A container's roof sheet and its lined ceiling lie 80 mm apart. This cross member fills that depth and ties the two steel top rails, whose inner faces are 2,186 mm apart. Ceiling sheets are tack welded under both its edges with a 14 mm lap, and a lamp foot 48 mm wide must fit between them. Measured either side of the middle, any bow may have to take a lamp by M6 screws at 330 mm, or splitter plates by M6 screws at 762 mm. The roof puts 3 kN on mid-span. Some bows also carry silencers, 600 N at each of 208 and 852 mm either side; one takes 8 kN lengthwise at 982 mm either side, 45 mm below its underside. Each container has 13, so 780 are needed a year.

The bow spans 2,186 mm and has 80 mm of depth, so I use all of it: square tube 80 x 80 x 3 in S235, sawn to length and welded between the rails. The width follows from the ceiling: two laps of 14 mm leave 52 mm bare for the lamp's foot.

3 kN at mid-span gives 3,000 x 2,186 / 4 = 1.64 kN m. On a section modulus of 22 cm³ that is 75 MPa. The silencers add about 31 MPa, still under half of yield. The lengthwise pull acts only 111 mm from the rail, and bends the tube sideways by about 40 MPa. A closed section also resists the twist of that low pull.

Every bow gets all four M6 holes, tapped through the 3 mm lower wall. One part then fits every place, and nobody has to sort bows before welding.

CAD program (CadQuery, mm):

```python
"""Roof bow. All are tapped for a lamp and for the splitter banks."""

import cadquery as cq


def both(half):
    return (-half, half)


def grid(us, vs):
    return [(u, v) for u in us for v in vs]


HEIGHT = 2896
CORNER_Z = 118
SKIN = 1213
FRAME = 120  # depth of the wall framing
LINING = SKIN - FRAME
CEILING = HEIGHT - CORNER_Z
ROOF = 2858
ROOF_DEEP = ROOF - CEILING
POST_THICK = 3
BRACE = (3660, 6, 120)
BOW_WIDE = 80
LAMP_SCREWS = grid([0], both(330))
SPLITTER_DEEP = 300
EAR_OUT = SPLITTER_DEEP / 2 + 20
INLET_BANK_Y = LINING - BRACE[1] - 5 - SPLITTER_DEEP / 2
BOW_SCREW_Y = INLET_BANK_Y - EAR_OUT

section = cq.Workplane("XZ", origin=(0, 0, ROOF_DEEP / 2))

bore = (
    section.rect(BOW_WIDE - 2 * POST_THICK, ROOF_DEEP - 2 * POST_THICK)
    .extrude(LINING, both=True)
    .edges("|Y")
    .fillet(POST_THICK)
)

screw_holes = (
    cq.Workplane("XY")
    .pushPoints(LAMP_SCREWS + grid([0], both(BOW_SCREW_Y)))
    .circle(6 / 2)
    .extrude(POST_THICK)
)

result = (
    section.rect(BOW_WIDE, ROOF_DEEP)
    .extrude(LINING, both=True)
    .edges("|Y")
    .fillet(2 * POST_THICK)
    .cut(bore)
    .cut(screw_holes)
)
```
